Design the foot on which a six-axis arm stands in its cabinet. Datum is the steel mounting plate's face, z along the arm's axis.

**Below:** the plate has four M8 threads on a 140 mm circle at 30, 150, 210 and 330°, and holes for 6 mm dowels at 90 and 270° on the same circle.

**Above:** the first joint's output flange has a 96 mm spigot that enters from z 48 down to z 34. It has eight radial M4 threads at z 41.5, the first at 22.5°, and is clocked by a 3 mm dowel at radius 45, at 90°. The joint's body above is 124 mm across, with a 108 mm wide side port toward 90°.

The complete arm is lowered through a 166 mm opening and bolted down from above with a straight key. Cables with 14 × 10 mm plugs pass up the middle, and an earth wire ends here. Moment: 112 N m, 180 at peak.

Everything here is round and coaxial, so the foot is turned from thick-walled aluminium tube, then drilled.

The flange is 158 mm across, which passes the 166 mm opening with 4 mm to spare all round, and 12 mm thick. The M8 heads start 63.5 mm from the axis, just outside the joint's 62 mm radius, so a straight key gets past. Two reamed 6 mm holes hold the dowels that find the plate.

Above the flange a 108 mm collar rises to z 48. Its 96 mm bore takes the spigot over 14 mm, and the 6 mm wall lets the M4 heads sink in. At 180 N m that wall sees 180,000 / 46,500 = 4 MPa, so strength is no worry. A reamed 3 mm hole in the bore's floor takes the clocking dowel.

Below the spigot an 80 mm bore passes the cables and plugs easily. An M5 thread at 180° on the flange takes the earth wire.

The model, in FreeCAD:

```python
"""Arm foot. Under the shoulder panel."""

import math

import FreeCAD as App
import Part
from FreeCAD import Vector

GAP = 2  # half the width of the black seal at each seam
LEAD = 0.5  # lead-in chamfer
FOOT_D, FOOT_T, FOOT_H, FOOT_PCD = 158, 12, 50, 140


class LARGE:
    port_d, spigot, grip, window, band = 108, 96, 14, 80, 13
    radial, radials, dowel, dowel_r = 4, 8, 3, 45


SUNK = 0.3  # countersunk heads lie this far under their face
CLEAR = {2: 2.4, 2.5: 2.9, 3: 3.4, 4: 4.5, 5: 5.5, 6: 6.6, 8: 9, 10: 11, 12: 13.5}
UP, DOWN = Vector(0, 0, 1), Vector(0, 0, -1)


def sin(a):
    return math.sin(math.radians(a))


def cos(a):
    return math.cos(math.radians(a))


def polar(r, a, z=0):
    return Vector(r * cos(a), r * sin(a), z)


def angles(count, first=0):
    return [first + 360 * k / count for k in range(count)]


def through_hole(at, along, d, depth):
    return Part.makeCylinder(d / 2, depth + 2, at - along, along)


def countersunk(at, along, size, depth, sunk):
    """A through hole for an ISO 10642 screw, with the head so far under the face."""
    r, sink = CLEAR[size] / 2, 2.24 * size + 2 * sunk
    hole = turned([(0, -1), (sink / 2 + 1, -1), (r, sink / 2 - r), (r, depth + 1), (0, depth + 1)])
    hole.Placement = App.Placement(at, App.Rotation(UP, along))
    return hole


def reamed(at, along, d, depth):
    """A blind hole with a drill point."""
    r = d / 2
    hole = turned([(0, -1), (r, -1), (r, depth), (0, depth + 0.6 * r)])
    hole.Placement = App.Placement(at, App.Rotation(UP, along))
    return hole


def chamfered(section):
    """A section of (r, z) or (r, z, chamfer) as plain points."""
    out = []
    for k, p in enumerate(section):
        b = Vector(p[0], 0, p[1])
        if len(p) < 3 or not p[2]:
            out.append(b)
            continue
        for q in (section[k - 1], section[(k + 1) % len(section)]):
            way = (Vector(q[0], 0, q[1]) - b).normalize()
            out.append(b + way * p[2])
    return out


def turned(section):
    """Revolves a section of (r, z) or (r, z, chamfer) about z."""
    points = chamfered(section)
    return Part.Face(Part.makePolygon(points + points[:1])).revolve(Vector(0, 0, 0), UP, 360)


def port_holes(j):
    """The radial screws' holes and the dowel's hole of the port."""
    r, z = j.port_d / 2, FOOT_H - GAP - j.band / 2
    holes = [countersunk(polar(r, a, z), polar(-1, a), j.radial, r - j.spigot / 2, SUNK) for a in angles(j.radials, 90 + 180 / j.radials)]
    return holes + [reamed(Vector(0, j.dowel_r, FOOT_H - GAP - j.grip), DOWN, j.dowel, j.dowel + 1)]


def foot_section():
    j, top = LARGE, FOOT_H - GAP
    return [
        (j.window / 2, 0, LEAD),
        (FOOT_D / 2, 0, 1),
        (FOOT_D / 2, FOOT_T, 1),
        (j.port_d / 2, FOOT_T),
        (j.port_d / 2, top, LEAD),
        (j.spigot / 2, top, LEAD),
        (j.spigot / 2, top - j.grip),
        (j.window / 2, top - j.grip, LEAD),
    ]


FOOT_BOLTS = [polar(FOOT_PCD / 2, a) for a in (30, 150, 210, 330)]  # a straight driver passes the housing of J1 and its port from above
FOOT_EARTH = polar(FOOT_PCD / 2, 180, FOOT_T)
FOOT_DOWELS = [polar(FOOT_PCD / 2, a) for a in (90, 270)]


def foot_holes():
    holes = port_holes(LARGE)
    holes += [through_hole(p, UP, CLEAR[8], FOOT_T) for p in FOOT_BOLTS]
    holes += [through_hole(p, UP, 6, FOOT_T) for p in FOOT_DOWELS]
    return holes + [through_hole(FOOT_EARTH, DOWN, 5, FOOT_T)]


foot = turned(foot_section()).cut(foot_holes())

result = foot
Part.show(result)
```
